Forty times a year we put a satellite aerial on a thin mast, and this piece joins the two. The aerial is a cylinder 25 mm across and 46 mm high, weighs 18 g, and screws on an SMA jack. Its seat is the datum. The jack has a hexagon 8 mm across flats and 2 mm high, which lies just below the seat; a 3 mm tail reaches 6 mm down. The mast is a 6 mm carbon tube, upright on the same axis, and its top is 15 mm below the seat. The mast is closed at the foot, so the jack's 1.8 mm lead has to come out beside it, about 9 mm from the axis, and the small MMCX plug on the lead must pass through too. The jack must not turn when the aerial is screwed on. Outdoor use in dry weather.

The awkward feature is the lead's path: it starts on the axis under the jack and has to leave beside the mast. A slot with that bend can't be drilled, but it costs nothing in a powder-printed part, so I print the cup in PA12 without supports.

The slot is 4 mm wide for the plug. It runs down from the jack, slants outward, and leaves the underside between 5 and 12 mm from the axis. That keeps 1.9 mm of wall between it and the mast's socket. Under the jack it reaches 4 mm from the axis on the lead's side, and 2 mm on the other. A straight crimped MMCX plug is stiff over some 14 mm and at least 3 mm thick. With 2 mm on both sides it would stick at the first bend, where a 3 mm one gets round only if it is under 10 mm long; with 4 mm, a plug 3.6 mm thick goes through on the slant. The slot starts at the floor of the jack's pocket, and leaves the pocket's walls whole.

The body is 33 mm across and 22 mm deep, which gives the mast a 7 mm socket, 6.2 mm in bore, for glue. A hexagonal pocket of 8.2 mm holds the jack against turning, and the jack is glued into it; without the glue, jack and aerial would lift out together. A rim 3 mm high stands round the aerial's foot with 0.2 mm of play a side. The glued jack carries the usual side load; the rim catches the aerial if a knock shifts it that far. The outside tapers up to the rim.

CAD program (OpenSCAD, mm):

```openscad
// Arm cup.

$fn = 96;

PRINT_PLAY = 0.2;
ROD_D = 6;
HELIX_D = 25;
CUP_SEAT = 3;
SMA_HEX = 8;
SMA_HEX_H = 2;
ARM_CUP_FLOOR = 15;
FOOT_WAY = 4;
COAX_OUT = 9;

half = FOOT_WAY / 2;
depth = 22;
plug_room = 4;  // from the axis on the lead's side, so that the stiff plug passes on the slant
eps = 0.01;

// Upright round.
module post(d, z0, z1) {
    translate([0, 0, z0])
        cylinder(d = d, h = z1 - z0);
}

// Hexagon by its width across flats.
module key_socket(across) {
    circle(r = across / 2 / cos(30), $fn = 6);
}

// The way of the jack's thin lead and MMCX plug, from the pocket down to the underside.
module lead_way() {
    rotate([90, 0, 0])
        linear_extrude(FOOT_WAY, center = true)
            polygon([
                [half, -SMA_HEX_H],
                [half, -8.5],
                [4 - COAX_OUT, -13.5],
                [4 - COAX_OUT, -depth - eps],
                [-3 - COAX_OUT, -depth - eps],
                [-3 - COAX_OUT, -12],
                [-plug_room, -4],
                [-plug_room, -SMA_HEX_H]
            ]);

    // Mouth in the pocket's floor, kept within the hexagon.
    translate([0, 0, -SMA_HEX_H - eps])
        linear_extrude(2 * eps)
            intersection() {
                key_socket(SMA_HEX + PRINT_PLAY);
                translate([-plug_room, -half])
                    square([plug_room + half, FOOT_WAY]);
            }
}

// z = 0 is the aerial's seat, with a pocket for the hexagon of its SMA jack.
// The jack's thin lead and MMCX plug go down through lead_way.
module cup(d, depth, floor_depth) {
    difference() {
        rotate_extrude()
            polygon([
                [0, -depth],
                [d / 2 - 3, -depth],
                [d / 2, 3 - depth],
                [d / 2, -2],
                [HELIX_D / 2 + 1.4, CUP_SEAT],
                [HELIX_D / 2 + PRINT_PLAY, CUP_SEAT],
                [HELIX_D / 2 + PRINT_PLAY, 0],
                [0, 0]
            ]);

        post(ROD_D + PRINT_PLAY, -depth - eps, -floor_depth);

        translate([0, 0, -SMA_HEX_H])
            linear_extrude(SMA_HEX_H + eps)
                key_socket(SMA_HEX + PRINT_PLAY);

        lead_way();
    }
}

cup(33, depth, ARM_CUP_FLOOR);
```
